One plate hangs a 4.4 kg turning and gripping unit from a slide. Datum: the turning axis and the face that meets the gearbox; x is to the right, looking forwards.

The gearbox has a Ø40 pilot 9.5 mm long, four M5 threads on Ø52 at 45°, and four M3 screws on Ø55 at 0° and 90° that pass through from the front. The slide's face is 50 mm above the axis, with two M5 screws pointing down at x = −24.5 and 17.5, on a line 5 mm ahead of the datum face. A tool hub turns 13 mm ahead of that face, out to 42 mm radius. A 4 mm setting pin goes through to the hub at x = 34, 2 mm up. A hose clip needs an M4 thread in front at x = 32, 42 mm down.

Loads are 28.2 N m about the axis, 2 g of slide acceleration, and 100 N pushed 201 mm ahead of the slide screws. 200 a year, in a machine hall.

The slide screws enter the top edge, so they set the thickness. At 10 mm there is 2.5 mm of metal each side of an M5 thread, and 3 mm of air remains to the turning hub. The threads are 12 mm deep, since they are in aluminium.

The worst case is a vertical push at the front: 100 × 201 / 5 / 2 = 2 kN on each M5, because the edge gives a lever of only 5 mm. This is the plate's weak direction, to be tested.

6061-T6 is milled from plate and anodised. The Ø40 bore goes right through and is cut with the gearbox face, so that the pilot sits square. All gearbox screws have counterbores deep enough to sink their heads, which keeps the front clear for the hub. The lower edge is 50 mm below the axis, which gives the hose clip its footing. The setting hole is reamed 0.02 mm over its pin.

The model, in FreeCAD:

```python
"""Mounting plate."""

import math
import FreeCAD as App
import Part
from FreeCAD import Vector

FRONT, REAR, UP = Vector(0, 1, 0), Vector(0, -1, 0), Vector(0, 0, 1)
PITCH = {2: 0.4, 2.5: 0.45, 3: 0.5, 4: 0.7, 5: 0.8, 6: 1, 8: 1.25}  # ISO metric coarse
DRILL_POINT = 0.3  # length of a 118 degree point over its diameter
LEAD = 0.3  # lead-in chamfer of small fits
DOWEL_PLAY = 0.02  # the hole that slips over a dowel


def circled(d, y, count, start):
    """Places on a circle round the axis, from the angle start, which rises from x to z."""
    turns = [math.radians(start + 360 * k / count) for k in range(count)]
    return [Vector(d / 2 * math.cos(a), y, d / 2 * math.sin(a)) for a in turns]


def bored(d, depth, places, way, counterbore=None, mouth=0):
    """Tools for like holes with a square bottom. way: out of the face.

    counterbore: diameter, depth. mouth: diameter of a 90 degree countersink at the face.
    """
    tools = []
    for place in places:
        tools.append(Part.makeCylinder(d / 2, depth, place, -way))
        if counterbore:
            wide, deep = counterbore
            tools.append(Part.makeCylinder(wide / 2, deep, place, -way))
        if mouth:
            tools.append(Part.makeCone(mouth / 2, d / 2, (mouth - d) / 2, place, -way))
    return tools


def tapped(d, depth, places, way, countersink=0):
    """Tools for like blind threads, each with its core hole and drill point."""
    drill_d = round(d - PITCH[d], 2)
    drill_depth = depth + 1.6 * PITCH[d]
    tools = bored(d, depth, places, way, mouth=countersink)
    for place in places:
        tools.append(Part.makeCylinder(drill_d / 2, drill_depth, place, -way))
        tools.append(Part.makeCone(drill_d / 2, 0, DRILL_POINT * drill_d, place - way * drill_depth, -way))
    return tools


DOWEL_PCD = 55
OUTPUT_PILOT_D = 40
OUTPUT_PCD = 52
PLATE_LEFT, PLATE_RIGHT, PLATE_H, PLATE_T = -34, 51, 100, 10
PLATE_BORE = bored(OUTPUT_PILOT_D, PLATE_T, [Vector(0, 0, 0)], REAR, mouth=OUTPUT_PILOT_D + 2 * 0.5)
PLATE_HOLES = bored(5.5, PLATE_T, circled(OUTPUT_PCD, PLATE_T, 4, 45), FRONT, (9.5, 5.2))
BARREL_BOLT_HOLES = bored(3.4, PLATE_T, circled(DOWEL_PCD, PLATE_T, 4, 0), FRONT, (6, 3.2))
ZERO_X, ZERO_Z = 34, 2  # a 4 mm pin through the plate into the hub holds the tool at 0 while the encoder is set
ZERO_D = 4 + DOWEL_PLAY
PLATE_ZERO = bored(ZERO_D, PLATE_T, [Vector(ZERO_X, 0, ZERO_Z)], REAR, mouth=ZERO_D + 2 * LEAD)
PLATE_CLIP_TAP = tapped(4, 6.6, [Vector(32, PLATE_T, -42)], FRONT)
HANGER_X, HANGER_PITCH = -24.5, 42
PLATE_TAPS = tapped(5, 12, [Vector(HANGER_X + k * HANGER_PITCH, PLATE_T / 2, PLATE_H / 2) for k in (0, 1)], UP, countersink=6)

plate = Part.makeBox(PLATE_RIGHT - PLATE_LEFT, PLATE_T, PLATE_H, Vector(PLATE_LEFT, 0, -PLATE_H / 2))
for tools in (PLATE_BORE, PLATE_HOLES, BARREL_BOLT_HOLES, PLATE_TAPS, PLATE_ZERO, PLATE_CLIP_TAP):
    plate = plate.cut(tools)

result = plate.removeSplitter()
Part.show(result)
```
